- Sheet for a servo rotor's core, 42 mm long when stacked. It carries the magnets and closes their flux.
- Datum: shaft axis. The shaft seat is 22.05 mm in diameter, with a keyway 4.1 mm wide whose floor lies 9.5 mm from the axis.
- Ten magnets stand round the core, 10.2 mm wide and 3.2 mm thick at the middle, with flat backs. Their outer faces form a 41.2 mm circle.
- The magnets are bonded on by hand-loaded fixture and need locating sideways.
- Peak torque 8.4 N m, up to 6,000 rpm.
- The sheets are bonded to each other and to the shaft.
- Annual need: 7.2 million.

The magnets' flat backs settle the outline: a ten-sided core with its flats 17.4 mm from the axis, which puts 3.2 mm magnets on the 20.6 mm outer radius. Between flats a nib 0.9 mm wide stands up. The nibs leave 10.36 mm for a 10.2 mm magnet, so each one is placed without measuring.

Sheets of 0.35 mm M270-35A are stamped in a progressive die, which cuts the bore and flats at one station so that they run true.

The 22.09 mm bore leaves 0.02 mm all round for the bond. A 4 mm tab enters the keyway and clears its floor by 0.2 mm. If the bond failed, 8.4 N m would press the tabs with about 23 MPa, which steel carries easily.

Five 3.5 mm holes lie under the middles of poles, where the flux divides and the ring behind the magnet carries least.

The part in build123d (millimetres):

```python
"""Rotor lamination."""

from math import cos, pi, radians, sin, tan
from build123d import *

CORE_SEAT_D = 22.05
TAB_W, TAB_FLOOR = 4, 9.5  # keyway for the rotor core
SHEET = 0.35
POLES = 10
CORE_FLAT = 17.4
POLE_ANGLES = [90 + 360 / POLES * k for k in range(POLES)]
CORE_BORE, CORE_HOLE, CORE_HOLE_R = CORE_SEAT_D + 0.04, 3.5, 14.2


def polar(r, angle):
    return r * cos(radians(angle)), r * sin(radians(angle))


def turned(point, angle):
    c, s = polar(1, angle)
    return point[0] * c - point[1] * s, point[0] * s + point[1] * c


def polygon(points, plane=Plane.XY):
    """Outline through (x, y), or (x, y, fillet)."""
    if sum(a[0] * b[1] - a[1] * b[0] for a, b in zip(points, [*points[1:], points[0]])) < 0:
        points = points[::-1]
    with BuildSketch(plane) as outline:
        Polygon(*[p[:2] for p in points], align=None)
        for p in points:
            if len(p) > 2:
                fillet(outline.vertices().sort_by_distance((p[0], p[1], 0))[0], p[2])
    return outline.sketch


def core_points():
    """Ten flats for the magnets, with a nib between each two."""
    nib, corner = 0.45, CORE_FLAT / cos(pi / POLES)
    foot = corner - nib * tan(pi / POLES)
    shape = [(foot, -nib), (corner + 0.6, -nib, 0.2), (corner + 0.6, nib, 0.2), (foot, nib)]
    return [(*turned(p, a + 180 / POLES), *p[2:]) for a in POLE_ANGLES for p in shape]


with BuildPart() as lamination:
    with BuildSketch():
        add(polygon(core_points()))
        Circle(CORE_BORE / 2, mode=Mode.SUBTRACT)
        with Locations((0, TAB_FLOOR + 0.2)):
            RectangleRounded(TAB_W, 3, 0.3, align=(Align.CENTER, Align.MIN))  # key tab
        with PolarLocations(CORE_HOLE_R, POLES // 2, 270):
            Circle(CORE_HOLE / 2, mode=Mode.SUBTRACT)
    extrude(amount=SHEET)

result = lamination.part
```
